The worm that closes a robot's claw presses forward whenever the claw grips. This part supports its front end and takes that push.

- Worm: 5.96 mm journal, 8 mm long, behind it a flat shoulder 11.5 mm across. It turns at 20 rpm, in grease with some grit.
- Push: 1.36 kN forward, held for minutes at a time.
- Side plates: two, with inner faces 20 mm apart, parallel to the worm and the same distance from its axis. Each has one hole for an M4 screw, 5 mm ahead of the worm's shoulder. The screws reach 4 mm in. The plates are 16 mm high at this end and stop 11 mm ahead of the shoulder.
- It also has to keep the side plates apart at their front end.
- 100 a year.

At 20 rpm the shoulder slides at about 0.01 m/s, so a plain bearing does; a ball thrust bearing would need a seat and a seal of its own. On the ring between 6 and 11.5 mm the push gives 1,360 / 76 = 18 MPa, which phosphor bronze carries in grease.

So the whole part is the bearing: a bronze block 20 mm wide, 12 high and 10 deep, milled from bar. Its width spaces the plates. Its height just covers the worm's shoulder and stays inside the plates' outline. A 6 mm bore guides the journal with 0.04 mm of play.

One cross hole through the middle is tapped M4 from both ends. The two screws carry the push in shear, 680 N each, or about 88 MPa on the thread's core. They end 3 mm short of the bore and can't touch the worm.

The model, in build123d:

```python
"""Nose bearing. z runs forward along the worm's axis, x across to the side plates. The worm's shoulder bears on the face at z = 162."""

from build123d import *

RIGHT = (1, 0, 0)
FORE = (0, 1, 0)
UP = (0, 0, 1)
SIDES = (1, -1)
SPINDLE_FLATS = 20
NOSE = (162, 172)


def at(point, way=UP, x=None):
    """A place whose z axis points the given way."""
    return Plane(point, x_dir=x or (FORE if abs(Vector(way).X) > 0.999 else Vector(way).cross(Vector(RIGHT)).cross(Vector(way))), z_dir=way).location


def block(xs, ys, zs, r=0, axis=Axis.Z, mode=Mode.ADD):
    """A box between two x, two y and two z, its edges along the axis rounded."""
    with BuildPart(mode=Mode.PRIVATE) as box:
        with Locations(tuple(sum(v) / 2 for v in (xs, ys, zs))):
            Box(*(abs(v[1] - v[0]) for v in (xs, ys, zs)))
        if r:
            fillet(box.edges().filter_by(axis), r)
    add(box.part, mode=mode)


def boss(points, way, d, length, mode=Mode.ADD):
    with Locations(*(at(p, way) for p in points)):
        Cylinder(d / 2, length, align=(Align.CENTER, Align.CENTER, Align.MIN), mode=mode)


def drill(points, way, d, depth):
    boss(points, way, d, depth, Mode.SUBTRACT)


def span(middle, size):
    return middle - size / 2, middle + size / 2


with BuildPart() as nose:
    block(span(0, SPINDLE_FLATS), (-6, 6), NOSE)
    drill([(0, 0, NOSE[0])], UP, 6, 10)
    for s in SIDES:
        drill([(0, 0, sum(NOSE) / 2)], (s, 0, 0), 4, SPINDLE_FLATS)

result = nose.part
```
